The roller brush of a robot vacuum cleaner is an ABS tube, 26 mm outside and 8 mm inside. This piece closes its driven end and couples it to the drive. Owners pull the brush out to clear hair, so the coupling must slide apart by hand.

Distances run outward from the tube's end, along the brush axis:
- Drive socket: square, 6.4 mm wide at its mouth at 8.5 mm, narrowing by 0.6° a side, and 6.3 mm deep.
- A fixed wall starts at 4 mm, with a slot 10 mm wide for the coupling.
- A sloping guard passes below: 5 mm out at 8.5 mm under the axis, and level with the tube's end at 16.5 mm under.
- Torque: 0.06 N m running, 0.2 N m in a jam, at 1,200 rpm.
- Dust and hair, 30,000 a year.

The plug must stay in the tube for good, so I mould it in ABS like the tube and glue it. Its spigot is 10 mm long and 7.94 mm across, an easy fit in the bore. In a jam the glue sees only 200/(2π × 4² × 10) = 0.2 MPa.

A flange 2 mm thick sets the depth. It is 20 mm across, which leaves nearly 2 mm to the sloping guard. At the tube's full 26 mm its lower edge would almost touch.

The peg is square, 6.15 mm at the flange and about 5.9 mm at its tip, with rounded corners and a bevelled end. It reaches 13.5 mm out and so engages the socket by 5 mm, with enough play to slide in by hand. Jam torque twists it to about 5 MPa, low for ABS.

A tapered hole runs up from the spigot and stops 2 mm short of the tip. It keeps the walls even without letting dirt through.

CAD program (build123d, mm):

```python
"""Drive plug."""

import math
from build123d import *

THIN = 2.0
DRAFT = 1.0
LEAST_DRAFT = 0.6
CORE_BORE = 8
CORE_LENGTH = 198
PLUG_D = 20
PLUG_FLANGE = 2
PLUG_DEPTH = 10
PEG = 6
PEG_END = 112.5


def tan(degrees):
    return math.tan(math.radians(degrees))


def drafted(sketch, amount, draft=DRAFT, mode=Mode.ADD):
    """Extrudes each face of a sketch along its normal, narrowing by the draft."""
    for face in sketch.faces():
        plane = Plane(face.center(), z_dir=face.normal_at() * math.copysign(1, amount))
        add(tapered(face, plane, abs(amount), draft), mode=mode)


def tapered(face, plane, length, draft):
    solid = Solid.extrude(face, plane.z_dir * length)
    sides = [f for f in solid.faces() if f.geom_type != GeomType.PLANE or abs(f.normal_at().dot(plane.z_dir)) < 0.5]
    return solid.draft(sides, plane, draft) if draft else solid


def pad(xs, ys, z0, z1, r=0.0, draft=DRAFT, mode=Mode.ADD, on=Plane.XY):
    """A block or pocket with round corners, xs by ys at z0, that narrows toward z1."""
    with BuildSketch(on.offset(z0)) as outline:
        with Locations((sum(xs) / 2, sum(ys) / 2)):
            size = abs(xs[1] - xs[0]), abs(ys[1] - ys[0])
            RectangleRounded(*size, r) if r else Rectangle(*size)
    drafted(outline.sketch, z1 - z0, draft, mode)


def posts(spots, d, z0, z1, draft=0.0, mode=Mode.ADD, on=Plane.XY):
    """Round bosses or holes, d across at z0, that narrow toward z1."""
    way, length = on.z_dir * math.copysign(1, z1 - z0), abs(z1 - z0)
    feet = [Plane(on.from_local_coords((x, y, z0)), x_dir=on.x_dir, z_dir=way) for x, y in spots]
    add([Solid.make_cone(d / 2, d / 2 - length * tan(draft), length, foot) if draft else Solid.make_cylinder(d / 2, length, foot)
        for foot in feet], mode=mode)


def holes(spots, d, z0, z1, draft=0.0, on=Plane.XY):
    posts(spots, d, z0, z1, draft, Mode.SUBTRACT, on)


def turned(outline, mode=Mode.ADD):
    """Revolves (radius, z) corners about z."""
    with BuildSketch(Plane.XZ) as section:
        with BuildLine():
            Polyline(outline, close=True)
        make_face()
    revolve(section.sketch, Axis.Z, mode=mode)


def span(size, middle=0.0):
    return middle - size / 2, middle + size / 2


def core_plug():
    """A flange on z = 0, small enough to clear the guard's sloped ends, with a spigot below it."""
    r = CORE_BORE / 2 - 0.03
    turned([(0, -PLUG_DEPTH), (r - 0.6, -PLUG_DEPTH), (r - 0.1, 0.5 - PLUG_DEPTH), (r, 0), (PLUG_D / 2, 0), (PLUG_D / 2, PLUG_FLANGE), (0, PLUG_FLANGE)])


length = PEG_END - CORE_LENGTH / 2
with BuildPart() as piece:
    core_plug()
    pad(span(PEG + 0.15), span(PEG + 0.15), PLUG_FLANGE, length, 0.8, LEAST_DRAFT)
    chamfer(piece.faces().sort_by(Axis.Z)[-1].edges(), 0.5)
    holes([(0, 0)], 3.2, -PLUG_DEPTH, length - THIN, LEAST_DRAFT)

result = piece.part
```
